This piece tops the plunger of a chair's foot pump. It takes the push rod's thrust, up to 1.8 kN, holds two springs and shuts the tank's vent at rest. Heights are from the plunger's top face.

- Plunger: M8 thread, 12 mm deep
- Stop washer: 13 mm hole, 2.5 mm thick, lies on the plunger and must be free to slide up 2.6 mm
- Lowering spring: 14.1 mm inside, 20.5 mm outside, stands on the washer and must be held to 24.4 mm
- Return spring: 24.5 mm inside, 29.5 mm outside, pushes up at 28.4 mm
- Tank head: flat underside at 31.4 mm, which stops the upstroke. Its 14 mm push-rod bore opens there in a 45° cone, 2 mm deep
- Push rod's foot at 34.4 mm
- Vent seal: O-ring 12 × 2 mm

Neighbours leave a 16 mm radius. It works in oil. We need 10,000 a year.

Everything is concentric, so it is turned from C45 bar in two chuckings. The M8 stud is 10 mm long, with a thread relief at its root so that the shoulder seats on the plunger.

A 12.5 mm stem guides the washer and the lowering spring. In compression it sees only 1,800 / 123 = 15 MPa. Its length matters more: screwing the piece home sets the spring to 24.4 mm without adjustment.

The 28 mm collar is 3 mm thick and takes the return spring. Below it, a 24.2 mm step, 1.5 mm high, centres that spring and presses on the lowering spring.

On top, a 13.5 mm button enters the push rod's bore and meets the rod 3 mm above the collar. A groove at the button's foot holds the O-ring against the cone, so the vent closes at rest and opens with each stroke. Two 2.5 mm holes in the collar take a pin spanner.

The model, in CadQuery:

```python
"""Plunger head. Preloads the lowering spring. Its O-ring shuts the push rod's bore at rest, and vents the tank in each stroke."""

import cadquery as cq

DECK = 149
HEAD_Z = 227
PUMP_STROKE = 15.6
STEM_D, STUD_L, STUD_RELIEF, COLLAR_T, STEP_D, STEP_T, SPANNER_D, SPANNER_R = 12.5, 10, (6.4, 2), 3, 24.2, 1.5, 2.5, 10.5
VENT_GROOVE = (12, 2)
BUTTON_D = 13.5
BUTTON_H = 3
BARREL_D = 28
BARREL_TOP = 31
STEM_Z = DECK + BARREL_TOP + PUMP_STROKE  # the washer on the plunger's shoulder lands on the barrel where pumping ends
STEM_L = HEAD_Z - STEM_Z

head = (
    cq.Workplane("XY", origin=(0, 0, -STUD_L))
    .circle(8 / 2).extrude(STUD_L - STUD_RELIEF[1])
    .faces("<Z").chamfer(0.8)
    .faces(">Z").workplane().circle(STUD_RELIEF[0] / 2).extrude(STUD_RELIEF[1])
    .faces(">Z").workplane().circle(STEM_D / 2).extrude(STEM_L - COLLAR_T - STEP_T)
    .faces(">Z").workplane().circle(STEP_D / 2).extrude(STEP_T)
    .faces(">Z").workplane().circle(BARREL_D / 2).extrude(COLLAR_T)
    .faces(">Z").workplane().pushPoints([(-SPANNER_R, 0), (SPANNER_R, 0)]).hole(SPANNER_D, COLLAR_T)
)

button = (
    cq.Workplane("XY", origin=(0, 0, STEM_L))
    .circle(VENT_GROOVE[0] / 2).extrude(VENT_GROOVE[1])
    .faces(">Z").workplane().circle(BUTTON_D / 2).extrude(BUTTON_H - VENT_GROOVE[1])
)

result = head.union(button)
```
